At the middle of each seam in an extending table top, we want a flat fitting that reaches under the next board as the seam closes and keeps that board from sinking. There are two seams, so 4,000 a year.

Datum: the joint edge at the seam's centre, on the board's underside. The fitting is screwed to 18 mm MDF with two 4 x 16 mm screws, 16 mm in from the edge and 29 mm to each side. The opposite board has a 2 mm thick plate with a notch for the tongue: 37 mm wide at its mouth, 29 mm wide at its end, 11 mm deep. That board's lower edge is bevelled by 1.5 mm.

It may carry 200 N downward at its tip. Hands reach under the table here, so no sharp corners. We have no press tools.

A flat 2 mm plate of DC01 steel is enough, laser-cut, tumbled and plated. It is as thick as the plate opposite and lies flat on the board, so its upper face is level with the underside it has to support.

The tongue reaches 10 mm past the edge, 1 mm short of the notch's end. It narrows from 36 mm to about 29 mm, which gives it some 4 mm of lead on each side at the notch's mouth and about 0.5 mm of play when home. The bevel on the other board lets it ride under.

The body is 76 mm wide and reaches 30 mm in, well behind the screws, so it can lever against the board. With 200 N at the tip, 26 mm from the screws, the 67 mm left between and beside the holes see 6 x 200 x 26 / (67 x 2²) = 116 MPa, under the 140 MPa at which soft DC01 starts to yield. Corners are rounded to 2 and 3 mm.

CAD program (CadQuery, mm):

```python
"""Tongue plate."""

from math import radians, tan
import cadquery as cq

SIDES = (-1, 1)
STEEL = 2
SCREW_HOLE = 4.5
TONGUE_W, TONGUE_L, TONGUE_TAPER = 36, 10, 20
ALIGN_W, ALIGN_L, ALIGN_SET, ALIGN_PITCH, ALIGN_PLAY = 76, 30, 16, 58, 0.5  # tongue and notch plates

ALIGN_HOLES = [(ALIGN_SET, j * ALIGN_PITCH / 2) for j in SIDES]


def aligner(reach, play):
    """Corners of a plate whose tapered tongue (or notch) ends at x = reach."""
    def flank(x):
        return TONGUE_W / 2 + play - abs(x) * tan(radians(TONGUE_TAPER))
    side = [(reach, flank(reach)), (ALIGN_PLAY, flank(0)), (ALIGN_PLAY, ALIGN_W / 2), (ALIGN_L, ALIGN_W / 2)]
    return side + [(x, -y) for x, y in reversed(side)]


TONGUE = aligner(-TONGUE_L, 0)

plate = cq.Workplane("XY").polyline(TONGUE).close().extrude(-STEEL)

# outer corners of the plate
plate = plate.edges("|Z and (>Y or <Y)").fillet(3)

# tip and root of the tongue
tongue_box = cq.selectors.BoxSelector(
    (-TONGUE_L - 1, -TONGUE_W / 2 - 1, -STEEL - 1),
    (ALIGN_PLAY + 1, TONGUE_W / 2 + 1, 1),
)
plate = plate.edges("|Z").edges(tongue_box).fillet(2)

plate = (
    plate.faces(">Z")
    .workplane(origin=(0, 0, 0))
    .pushPoints(ALIGN_HOLES)
    .hole(SCREW_HOLE)
)

result = plate
```
